An outlet chute sticks out of a machine's side wall and needs a prop from below. The chute is fixed to the machine at its inner end. Its painted steel underside leaves the wall 326 mm above our datum and falls outward at 35°.

The datum is the upper of two M8 threads in the wall, one 32 mm above the other. The prop is bolted there and welded to the chute, so the two are painted and removed together.

The chute and its hood weigh 12 kg. With somebody pressing 200 N on the far end, the prop has to hold about 500 N, straight down, at a point some 230 mm out from the wall. Dry indoor use; 60 a year.

A bracket that merely stuck out from the wall would see 500 N x 230 mm, or 115 N m, and would have to be heavy. But the chute's inner end is fixed, so it can pull while the prop pushes. The stay is therefore a strut, rising outward at 30°.

Resolved between the 30° strut and the 35° chute, 500 N down puts about 450 N along the stay. It is a strip 50 mm wide and 4 mm thick, with 268 mm between bends. It would buckle at π² x 210,000 x 267 / 268², about 7.7 kN, so there is ample margin.

One strip of S235 does it all: laser-cut, then bent twice. The 80 mm foot lies flat on the wall with two 9 mm holes, 30 and 62 mm below the bend. The 45 mm tab at the top lies along the chute's slope, which gives a long seam to weld on both sides.

CAD program (OpenSCAD, mm):

```openscad
// Chute stay. Its foot lies on the wall, with x upward and z outward; its tab is welded under the chute.
// The origin is on the wall at the lower bend, 30 above the datum (the upper M8 thread).

$fn = 96;
eps = 0.01;

WIDTH = 1800;
TANK_BOLT_ZS = [238, 428, 460];
TRANSFER_STROKE = 750;
MAGAZINE_X = 330;
FORMER_X = MAGAZINE_X - TRANSFER_STROKE;
BED_Z = 880;
BED_T = 4;
BED_X0 = -355;
CHUTE_T = 2;
CHUTE_SLOPE = 35;
STAY_W = 50;
STAY_T = 4;
STAY_SLOPE = 30;
STAY_FOOT = 80;
STAY_TAB = 45;
CLEARANCE = 9;  // M8

function polar(radius, angle) = radius * [cos(angle), sin(angle)];

// Arc of radius r in a bend at p, where the sheet turns left from heading a to heading b.
// The metal lies to the left of p, and the inside radius is t.
function bend(p, a, b, r, t, steps = 24) =
    let (centre = p + polar(2 * t / cos((b - a) / 2), (a + b) / 2 + 90))
    [for (i = [0:steps]) centre + polar(r, a + (b - a) * i / steps - 90)];

function reversed(points) = [for (i = [len(points) - 1:-1:0]) points[i]];

// Positions in the machine, as [x, z]
CHUTE_KNEE = [BED_X0, -BED_T - CHUTE_T];
WALL_X = -WIDTH / 2 - FORMER_X;
STAY_BEND = [WALL_X, TANK_BOLT_ZS[2] + 30 - BED_Z];
STAY_HOLES = [for (i = [1, 2]) TANK_BOLT_ZS[i] - BED_Z - STAY_BEND[1]];

reach = (STAY_BEND - CHUTE_KNEE) * polar(1, CHUTE_SLOPE - 90) / sin(STAY_SLOPE + CHUTE_SLOPE);
rise = 90 - STAY_SLOPE;      // heading of the arm
lean = 90 + CHUTE_SLOPE;     // heading of the tab
knee = polar(reach, rise);
tab = polar(STAY_TAB, lean);

// Section of the bent sheet
module section() {
    polygon(concat(
        [[-STAY_FOOT, 0]],
        bend([0, 0], 0, rise, 2 * STAY_T, STAY_T),
        bend(knee, rise, lean, 2 * STAY_T, STAY_T),
        [knee + tab, knee + tab + polar(STAY_T, lean + 90)],
        reversed(bend(knee, rise, lean, STAY_T, STAY_T)),
        reversed(bend([0, 0], 0, rise, STAY_T, STAY_T)),
        [[-STAY_FOOT, STAY_T]]
    ));
}

difference() {
    rotate([90, 0, 0])
        linear_extrude(STAY_W, center = true)
            section();
    for (x = STAY_HOLES)
        translate([x, 0, -eps])
            cylinder(d = CLEARANCE, h = STAY_T + 2 * eps);
}
```
